A plating bench is craned into place by four vertical slings under a spreader, with its tanks empty. Its front posts stand 15 mm behind the estimated centre of mass, so each front eye has to be carried forward of its post. Design the piece that does this.

Measure forward from the post's front face and down from the bench's top. The post is a 40 x 40 x 3 mm tube of S235. The eye screws into a steel block, 40 mm square and 30 mm high, whose top is level with the roof and whose axis lies 118 mm forward. The hood's inner face is 140 mm forward, the roof sheet takes the top 12 mm, and a side wall runs along the post's outer face.

Each front eye lifts an estimated 2.3 kN. The space is dry, though acid baths stand in the same room. We need 24 a year.

An eye that pulls upward 118 mm ahead of its post makes this a short cantilever. A length of 40 x 40 x 3 mm square tube in S235 does the job: it is sawn square, welded to the post, and powder coated with the frame.

- **Section.** 2300 N x 118 mm / 4860 mm³ gives 56 MPa at the post, about a quarter of the steel's yield strength of 235 MPa.
- **Width.** At 40 mm the tube is flush with the post, so it lies along the side wall without pushing on it. The eye's block covers its full width, so the pull goes into both upright walls.
- **Length.** 138 mm is the 118 mm to the eye plus half the block. The arm therefore supports the whole block and still ends 2 mm short of the hood.
- **No vent hole.** The front end stays open, so air can leave while the other end is welded shut.

CAD program (build123d, mm):

```python
"""Lifting arm. Brings a front eye 100 ahead of the centre of mass. Under a spreader it takes 2.3 kN of the dry bench, and is bent with 56 MPa.

x runs along the arm. The origin is its middle, 69 forward of the post's front face and 50 below the bench's top.
"""

from build123d import *

WALL = 12
CORNER_ROOM = 2  # gap between the arm's end and the hood's inner face
HOOD_Y = 600
SPLASH_Y = 740
TUBE = 40
TUBE_WALL = 3
TUBE_R = 4
DRY_Y = SPLASH_Y + WALL
LIFT_ARM_L = DRY_Y - HOOD_Y - WALL - CORNER_ROOM
CUT = Mode.SUBTRACT


def steel_tube(height, length):
    """Rectangular hollow section, centred along x."""
    with BuildSketch(Plane.YZ) as section:
        RectangleRounded(TUBE, height, TUBE_R)
        RectangleRounded(TUBE - 2 * TUBE_WALL, height - 2 * TUBE_WALL, TUBE_R - TUBE_WALL, mode=CUT)
    extrude(section.sketch, length / 2, both=True)


with BuildPart() as arm:
    steel_tube(TUBE, LIFT_ARM_L)

result = arm.part
```
